A power thyristor chip can't be soldered straight to copper, since the two expand so differently. This part goes between them.

- Above: a silicon chip, 18 × 18 × 0.4 mm, anode down. Its outer 1 mm must stay clear of the copper, because the blocking voltage ends at the edge.
- Below: copper, at least 17.4 × 19 mm, centred under the chip.
- Both faces are soldered.
- It passes 251 A rms and up to 256 W downward; every kelvin across it counts.
- Chip at −40 to 125 °C.
- 100,000 a year, two in each module.

Expansion settles the material. Silicon grows about 3 ppm/K, copper 17 and molybdenum 5. Over 100 K and the 8 mm from centre to edge, copper would slide 11 µm against the chip; molybdenum slides about 2 µm.

The part is a 16 mm square, which leaves the chip's outer 1 mm free all round and stays inside the copper below. Its 0.5 mm thickness lifts that free edge off the copper. It costs little heat: 0.5 mm over 256 mm² at 138 W/mK is 0.014 K/W, or under 4 K at 256 W.

It is blanked from strip, with 0.5 mm corner radii, and nickel plated so that solder wets it. A plain symmetrical square can go in either way up and at any quarter turn.

CAD program (OpenSCAD, mm):

```openscad
// Anode buffer. Keeps copper's expansion off the silicon, and lifts the chip's edge clear of it.

$fn = 96;

FOIL_R = 0.5;
ANODE_SIDE = 16;
BUFFER_T = 0.5;

module rounded_rectangle(length, width, r) {
    offset(r = r)
        square([length - 2 * r, width - 2 * r], center = true);
}

linear_extrude(height = BUFFER_T)
    rounded_rectangle(ANODE_SIDE, ANODE_SIDE, FOIL_R);
```
